Inside a plough's sliding carriage, two ribs tie the upper and lower plates together just behind the rear rail. You are designing the rib; both are the same, so 1,000 a year.

The plates are 12.7 mm thick, with 26.6 mm between them. Each has a slot for the rib, 24.3 mm long fore and aft and 13 mm wide, centred 30.6 mm behind the rail's rear edge. A loose wear strip slides between rail and rib, and its back face is 13.1 mm behind the rail: your front edge must support it there. The carriage's rear wall begins 55.1 mm behind the rail.

When the plough hits a root, the rail forces the plates apart with about 20 kN, shared by the two ribs, and the strip presses back on one rib with 4 kN. The rib is welded in.

The rib is laser-cut from 12.7 mm S355 plate in one flat outline, with no machining. Its body is 35 mm long and 26.6 high. It starts exactly at the wear strip's back face and stops 7 mm short of the rear wall.

Tabs 24 mm long pass through both slots with 0.3 mm of play. The body's shoulders, 5.5 mm on each side of a tab, hold the plates at the right distance while they are welded.

The tabs carry the pull through the plates, so the welds sit on the outside where a torch can reach. The lower tab stands out 7 mm for a fillet all round; the upper one ends flush with the plate. With 10 kN on each rib, a tab of 24 × 12.7 mm has only 33 MPa. The 4 kN from the strip is pressed straight into the rib's edge.

The model, in CadQuery:

```python
"""Swing stop. A rib that backs the wear strip, and hangs the lower plate close behind the rear rail.

Seen from the side: x runs fore and aft, y up. The origin is at the middle of the body's length and height,
30.6 behind the rail's rear edge, on one face of the rib.
"""

import cadquery as cq

T13 = 12.7
INCH = 25.4
RAIL_T = INCH  # the carriage prises the rear rail up with nearly three times the draft
THROAT = RAIL_T + 1.2
STOP_L = 35
TAB_L = 24
TAB_OUT = 7

result = (
    cq.Workplane("XY")
    .rect(STOP_L, THROAT)
    .extrude(T13)
    .union(
        cq.Workplane("XY")
        .center(0, -TAB_OUT / 2)
        .rect(TAB_L, THROAT + 2 * T13 + TAB_OUT)
        .extrude(T13)
    )
)
```
